A hydraulic cylinder moves the lowest carriage in and out, and its rod eye is held to the base by a pair of these lugs, one above and one below the eye. Forty a year.

Take the vertical pin axis as datum. The pin is 20 mm. The eye is 25 mm wide and 40 mm across, and the pair needs a 26 mm gap. The base's upright rear plate, 8 mm thick, has its face 116 mm behind the pin. A cross-piece lies 35 mm below the eye's middle.

The force runs square to the rear plate: 20 kN push and 12 kN pull in work, 22.6 and 13.8 when the relief valve opens. The two lugs share it. The piston's end stops act through them too, so hits at low speed are normal.

Each lug sees 11.3 kN of push and 6.9 of pull. I cut it from 12 mm S355 plate. Two of them with the 26 mm gap reach 25 mm below the eye's middle, which leaves 10 mm over the cross-piece.

The pin bears on 20 × 12 mm, so the push makes 47 MPa. The nose has a radius of 28 round the pin; that leaves 36 × 12 mm beside the hole, and the pull makes 16 MPa there. From the nose the sides run straight out to a foot 170 mm long. The rear plate is thinner than the lug, and the long foot spreads the force over it and keeps the weld lightly loaded.

The hole is reamed in line with its partner after welding, since two separately finished holes would not let a close pin through. Both mouths have a 0.5 mm chamfer to start the pin.

The part in CadQuery (millimetres):

```python
"""Base lug."""

import math
import cadquery as cq

WEB = 8
PLATE = 12
LEAD_IN = 0.5
PIN = 20
BASE_L = 1130
REAR_X = BASE_L - WEB
REACH_PIN_X = 1006

foot = 170
height = REAR_X - REACH_PIN_X
nose = 28
pin = PIN

lean = math.asin(nose / math.hypot(foot / 2, height)) - math.atan2(foot / 2, height)
touch = (nose * math.cos(lean), -nose * math.sin(lean))

ear = (
    cq.Workplane("XY")
    .moveTo(-foot / 2, -height)
    .lineTo(foot / 2, -height)
    .lineTo(*touch)
    .threePointArc((0, nose), (-touch[0], touch[1]))
    .close()
    .extrude(PLATE)
    .faces(">Z")
    .workplane(origin=(0, 0, 0))
    .hole(pin)
    .edges(cq.selectors.RadiusNthSelector(0))
    .chamfer(LEAD_IN)
)

result = ear
```
